Conveyor legs of 80 × 80 mm steel tube, with walls of 4 or 8 mm, end 100 above the floor and stand on levelling feet with M16 spindles. This piece closes the leg's end and takes the spindle, which reaches up to 130 and is locked by a nut from below. The heaviest conveyor carries 1,224 kg on four legs; on an uneven floor two of them may take it all, so allow 7 kN on one with the conveyor's own weight. Each cell has 22 such legs, which makes 660 pieces a year, used indoors.

A thin tube wall can't hold an M16 thread, so a thick plate is welded across its end. It is laser cut from 20 mm S235, then drilled and tapped through in a jig that centres the thread on the leg.

At 86 square it stands 3 mm proud of the tube all round, a ledge for the weld. The 8 mm corner radii leave no sharp points near the floor.

The thickness gives 20 mm of thread, 1.25 times the spindle's diameter. It also carries the bending. Taken as a beam 76 long between the tube's walls, with the hole deducted, 7 kN gives 133 N m on 70 × 20 mm: about 29 MPa.

One plug serves both wall thicknesses, because it lies under the tube and not inside it.

The model, in OpenSCAD:

```openscad
// Leg plug. Z starts at its underside, 80 above the floor; the leg's tube stands on its top.

$fn = 96;
eps = 0.01;

LEG = 80;
PLUG_T = 20;
PLUG_TAP = 16;
w = LEG + 6;
h = LEG + 6;
t = PLUG_T;
radius = 8;

module rounded_rectangle(w, h, r) {
    offset(r = r)
        square([w - 2 * r, h - 2 * r], center = true);
}

difference() {
    linear_extrude(height = t)
        rounded_rectangle(w, h, radius);
    translate([0, 0, -eps])
        cylinder(d = PLUG_TAP, h = t + 2 * eps);
}
```
